Four of these carry a stabilised camera under a drone and keep propeller vibration out of the picture.

- Each joins two parallel aluminium plates, both 2 mm thick, with 15 mm between their facing sides. The plates have 9 mm holes on a common axis, in round eyes of 14.5 mm.
- It is fitted by hand without tools and can be taken out again.
- The lower plate hangs from the upper one. The four share about 300 g, so each carries about 0.75 N in flight and up to 9 N in a hard landing, both as a pull.
- It should give 2 to 3 mm in all directions. Parts between the plates come within 3.2 mm of each other.
- Temperature -5 to 40 °C, with similar softness throughout.
- 60,000 a year.

Silicone stays soft in frost, and a hollow shape lets a thin wall bend where a solid block would have to be squeezed. The belly is 17.5 mm across outside and 12.5 mm inside, so its wall is 2.5 mm.

Each end has a 9 mm neck, 2 mm long, between a 13 mm shoulder and a 14.5 mm flange. The flange overlaps the plate by 2.75 mm all round. A 6 mm bore runs through both ends. It lets the flange fold small enough to pass the 9 mm hole, and it lets the moulded part be stripped off its core.

In a hard landing the neck is the smallest section: 9 N on 35 mm² is about 0.25 MPa, which is low for silicone. Whether the flange holds in its hole and how far the belly gives must be tested, since both depend on the hardness chosen.

The model, in CadQuery:

```python
"""Damper. A hollow rubber ball with a groove for a plate at each end; its middle is z = 0."""

import cadquery as cq

PLATE_T = 2
EYE_D = 14.5
EYE_HOLE = 9
DAMPER_H, DAMPER_BORE = 23, 6
FLANGE_T = 2
SHOULDER_D, SHOULDER_H = 13, 2.5
BELLY_D, BELLY_H = 17.5, 7
BELLY_ROOM = 12.5

top, neck, belly = DAMPER_H / 2, DAMPER_H / 2 - FLANGE_T - PLATE_T, BELLY_H / 2
section = [
    (BELLY_D / 2, 0), (BELLY_D / 2, belly), (SHOULDER_D / 2 + 1, belly + 0.3), (SHOULDER_D / 2, neck - SHOULDER_H + 1), (SHOULDER_D / 2, neck),
    (EYE_HOLE / 2, neck), (EYE_HOLE / 2, top - FLANGE_T), (EYE_D / 2, top - FLANGE_T), (EYE_D / 2, top), (DAMPER_BORE / 2, top),
    (DAMPER_BORE / 2, neck - 1.5), (BELLY_ROOM / 2, belly - 1.5), (BELLY_ROOM / 2, 0),
]
ball = (
    cq.Workplane("XZ")
    .polyline(section).close()
    .revolve(360, (0, 0, 0), (0, 1, 0))
    .edges("%CIRCLE")
    .filter(lambda e: (round(e.radius(), 3), round(e.Center().z, 3)) in ((BELLY_D / 2, belly), (EYE_D / 2, top)))
    .fillet(0.6)
    .mirror("XY", union=True)
)

result = ball
```
